The frame of a spraying drone has two hollow side rails, and vertical M5 screws clamp deck, rail and floor together. Something inside the rail must carry the clamping force.

- Rail: aluminium box, 25 mm wide and 50 mm high, with 2 mm walls. Heights are from its lower outer face.
- The screw passes a 5.5 mm hole in the lower wall and a 10.3 mm hole in the upper wall. The part is dropped in through the upper hole.
- The deck lies on the rail's top, at 50 mm, and must be supported there.
- Screw tension: up to 5 kN.
- Outdoor use, with spray drift.
- 2,400 a year.

Tightened on an empty box, the screw would pull the rail's thin walls together and lose its tension. A plain tube avoids that. It stands on the lower wall, 2 mm up, and ends flush with the rail's top, so it is 48 mm long.

The 10 mm outside drops through the 10.3 mm hole, and the 6 mm bore clears the M5 screw. The section is π/4 x (10² - 6²) = 50 mm², so 5 kN gives 100 MPa, which 6063-T6 carries. Being aluminium like the rail, the spacer doesn't corrode it.

The part is sawn from stock tube and tumbled to remove burrs. Length is the one dimension to watch: a short spacer leaves the load on the rail's walls.

CAD program (CadQuery, mm):

```python
"""Rail spacer. Drops in through the rail's top, so that a frame screw clamps solid metal. z = 0 is its lower end, 2 mm above the rail's lower outer face"""

import cadquery as cq

RAIL_H = 50
RAIL_WALL = 2
RAIL_SPACER = (6, 10, RAIL_H - RAIL_WALL)


def make_ring(bore, d, height):
    """A plain ring that stands on z = 0."""
    return cq.Workplane("XY").circle(d / 2).circle(bore / 2).extrude(height)


result = make_ring(*RAIL_SPACER)
```
